- Keeps rain and ash out between a drone's flat metal roof frame and the rim of its removable plastic canopy.
- Datum: centre of the canopy's rim, x across, y along.
- Canopy rim: 694 x 894 mm outside with 30 mm corners. The canopy's inside begins at 652 x 852 mm, also with 30 mm corners.
- The rim rests on eight round nut heads, 10 mm across and 1 mm high, at (±339, ±150) and (±200, ±439). The heads set the gap.
- The canopy is lifted off often, and the seal must stay on the roof.
- Rain, sun at the edge, some fuel vapour.
- One per aircraft, 30 a year.

The nut heads fix the gap at 1 mm, so what I choose is how much foam to put in it. A 1.5 mm sheet is squeezed by a third. That closes small waves in a formed rim, and the screws still pull the rim down onto the heads.

I use closed-cell nitrile foam, which doesn't soak up water and stands fuel vapour. Plain nitrile cracks in sun and ozone, so for the edge's sake it must be the blend with PVC, which weathers better. Its adhesive face goes on the roof, so the seal stays there when the canopy comes off.

The ring follows the rim, 21 mm wide along its sides. Eight 12 mm holes let the nut heads through, with 1 mm of play all round. Holes of the heads' own 10 mm would have none: foam that is cut or laid a little off would get pinched on top of a head and hold the rim up. At the closest the holes leave 2 mm of foam outside and 7 mm inside, so the inner strip is unbroken. The part is a flat outline and is cut from sheet in one piece, with no joint to leak.

The model, in build123d:

```python
"""Canopy seal."""

from build123d import *

BAY_X = 345
BAY_Y = 445
NUT_INSET = 6
COVER_SEAL_T = 1.5  # closed-cell foam, nitrile blended with PVC; its adhesive face is at z = 0
CANOPY_SCREW_Y = 150
CANOPY_SCREW_X = 200
CANOPY_ROWS = ((0, 326, 426, 30), (21, 321, 421, 28), (28, 288, 383, 30), (161, 168, 233, 25))  # inside: height, half width, half length, corner
CANOPY_FLANGE = (347, 447, 30, 1.6)  # half width, half length, corner, and the thickness that forming leaves


def four(x, y):
    return [(x, y), (-x, y), (-x, -y), (x, -y)]


CANOPY_SCREWS = four(BAY_X - NUT_INSET, CANOPY_SCREW_Y) + four(CANOPY_SCREW_X, BAY_Y - NUT_INSET)
RIVET_NUT_HEAD = 10  # head diameter
HEAD_PLAY = 1  # all round a head, so that no foam is pinched on it
rows = CANOPY_ROWS
flange = CANOPY_FLANGE
screws = CANOPY_SCREWS

with BuildPart() as seal:
    with BuildSketch():
        RectangleRounded(2 * flange[0], 2 * flange[1], flange[2])
        RectangleRounded(2 * rows[0][1], 2 * rows[0][2], rows[0][3], mode=Mode.SUBTRACT)
        with Locations(*screws):
            Circle(RIVET_NUT_HEAD / 2 + HEAD_PLAY, mode=Mode.SUBTRACT)
    extrude(amount=COVER_SEAL_T)

result = seal.part
```
